- Turns with the key in a door cylinder and drives a coupling. Datum: its outer face and axis, key upright.
- Housing: 13 mm bore; 14.5 mm counterbore from 2 to 3.5 mm; barrel ends at 27 mm.
- Retaining ring, 0.6 mm thick, 11.5 mm bore, between the barrel and a cam at 27.8 mm. The cam's 13.1 mm bore rides on the plug; its web starts at 30.8 mm.
- Key: 2.3 mm thick, from 3.5 mm below the axis to 6.37 above, 28.8 mm long, nose 2.45 mm up. 90° grooves: right side at +3.2, +1.7 and −1.6 mm, 1.1 deep; left at 0, 0.6 deep.
- Five 2.9 mm pins from below, at 6.5 to 22.5 mm, pitch 4; R1.2 tips rest 1.9 mm above the axis. Sprung drivers, also 2.9 mm, stay in the housing while the key is home; without it they follow the pins 0.88 to 3.28 mm into the plug and lock it.
- Coupling: 6.4 mm hub, upright wings 3 mm wide; its face moves from 26.3 to 28.9 mm.
- 2.5 N m; rain.

Free-cutting brass suits the work: turn, slot, drill, then broach the keyway in one section right through. Nickel plating guards the exposed face.

The body is 12.95 mm across for 0.05 mm of play, and 30.5 mm long, which stops 0.3 mm short of the cam's web. The 14.3 mm flange ends at 3.425 mm. With an 11.4 mm groove, 0.7 mm wide, for the ring, it leaves 0.15 mm of float.

The keyway is 2.5 mm wide, giving the blade 0.1 mm a side. That is narrower than a driver, so none can drop in as the open edge passes at half a turn. A 90° funnel, 6.5 mm across, steers the key's nose in.

Chambers are 3 mm, with a drill point ending 2.1 mm above the axis. Where it cuts a keyway rib, it stops the pin tips at 1.9 mm.

A recess and a 3.2 mm cross slot, both 4.3 mm deep, take the coupling with 0.1 mm to spare at its deepest.

CAD program (FreeCAD, mm):

```python
"""Plug. Along +y from its face, keyway up."""

import FreeCAD as App
import Part
from FreeCAD import Vector
from math import radians, sqrt, tan

UNDER = 0.1  # the housing's barrel stays this far under its 17 mm limit, which includes the plating
BARREL_D = 17 - UNDER
LENGTH = 60
GAP = 10
BORE_D, SEAT_H = 13, 1.5
FLANGE_D, FACE_D, PROUD = 14.3, 10.5, 2
LEAD_D, LEAD_X, LEAD_ANGLE = 6.5, 0.5, 90  # the funnel is centred on the ridge of the key's nose
FACE_Y = LENGTH / 2 + PROUD
PLUG_D, PLUG_END, PLUG_EDGE = BORE_D - 0.05, 1.5, 0.2  # the inner end stands PLUG_END from the middle
PLUG_L, SHEAR_R = FACE_Y - PLUG_END, PLUG_D / 2
PLUG_FLOAT = 0.15  # between flange and clip; the chambers are in line at its middle
FLANGE_Y = PROUD + SEAT_H - PLUG_FLOAT / 2
RECESS_H, RECESS_LEAD, KEYWAY_FLOOR, PLAY = 4.3, 0.3, -3.7, 0.1
CODE = (2, 4, 6, 3, 5)  # neighbours differ by three steps at most
FIRST_PIN, PITCH = 6.5, 4
STATIONS = [FIRST_PIN + i * PITCH for i in range(len(CODE))]
CHAMBER_D = 3
CHAMBER_END = 2.1
DRILL_ANGLE = 118
CLIP_T = 0.6
CLIP_GROOVE_D, CLIP_GROOVE_W = 11.4, 0.7
CLIP_GROOVE_Y = FACE_Y - GAP / 2 + PLUG_FLOAT / 2 + CLIP_T - CLIP_GROOVE_W
HUB_D = 6.4
WING_W = 3
KEY_T = 2.3
GROOVES = [(1, 3.2, 1.1, 5.5), (1, 1.7, 1.1, 5.5), (1, -1.6, 1.1, 4.5),  # side, height, depth, run-out
           (-1, 0, 0.6, 2.5)]
NOSE_Z = (GROOVES[0][1] + GROOVES[1][1]) / 2  # the point lies on the ridge between the upper grooves

ORIGIN, Y_AXIS, Z_AXIS = Vector(0, 0, 0), Vector(0, 1, 0), Vector(0, 0, 1)


def polygon_face(points):
    return Part.Face(Part.makePolygon(points + points[:1]))


def groove_section(side, height, depth, play=0):
    """A 90 degree groove of the blade, or with play the keyway's rib that runs in it."""
    apex = side * (KEY_T / 2 - depth + play * sqrt(2))
    outer = apex + side * KEY_T
    return polygon_face([Vector(apex, 0, height), Vector(outer, 0, height - KEY_T),
                         Vector(outer, 0, height + KEY_T)])


def keyway():
    width = KEY_T + 2 * PLAY
    slot = Part.makeBox(width, PLUG_L, BARREL_D / 2 - KEYWAY_FLOOR, Vector(-width / 2, 0, KEYWAY_FLOOR))
    for side, height, depth, _ in GROOVES:
        slot = slot.cut(groove_section(side, height, depth, PLAY).extrude(Vector(0, PLUG_L, 0)))
    return slot


groove_r, mouth_r = CLIP_GROOVE_D / 2, HUB_D / 2 + PLAY + RECESS_LEAD
point = CHAMBER_D / 2 / tan(radians(DRILL_ANGLE / 2))

profile = [(0, 0), (FACE_D / 2, 0), (FLANGE_D / 2, PROUD), (FLANGE_D / 2, FLANGE_Y), (SHEAR_R, FLANGE_Y),
           (SHEAR_R, CLIP_GROOVE_Y), (groove_r, CLIP_GROOVE_Y),
           (groove_r, CLIP_GROOVE_Y + CLIP_GROOVE_W), (SHEAR_R, CLIP_GROOVE_Y + CLIP_GROOVE_W),
           (SHEAR_R, PLUG_L - PLUG_EDGE), (SHEAR_R - PLUG_EDGE, PLUG_L), (mouth_r, PLUG_L),
           (0, PLUG_L - mouth_r)]
plug = polygon_face([Vector(0, y, r) for r, y in profile]).revolve(ORIGIN, Y_AXIS, 360)

# recess and slot for the coupling
recess_y = PLUG_L - RECESS_H
recess = Part.makeCylinder(HUB_D / 2 + PLAY, RECESS_H, Vector(0, recess_y, 0), Y_AXIS)
wings = Part.makeBox(WING_W + 2 * PLAY, RECESS_H, BARREL_D,
                     Vector(-WING_W / 2 - PLAY, recess_y, -BARREL_D / 2))
plug = plug.cut(recess.fuse(wings))

chamber = polygon_face([Vector(0, 0, CHAMBER_END),
                        Vector(0, CHAMBER_D / 2, CHAMBER_END - point),
                        Vector(0, CHAMBER_D / 2, CHAMBER_END - point - PLUG_D),
                        Vector(0, 0, CHAMBER_END - point - PLUG_D)]).revolve(ORIGIN, Z_AXIS, 360)
for y in STATIONS:
    plug = plug.cut(chamber.translated(Vector(0, y, 0)))

# funnel for the key's nose, turned so that its seam falls in the keyway
nose = Vector(LEAD_X, 0, NOSE_Z)
funnel = Part.makeCone(LEAD_D / 2, 0, LEAD_D / 2 / tan(radians(LEAD_ANGLE / 2)), nose, Y_AXIS)
funnel.rotate(nose, Y_AXIS, -25)
plug = plug.cut(funnel).cut(keyway())

result = plug.removeSplitter()
Part.show(result)
```
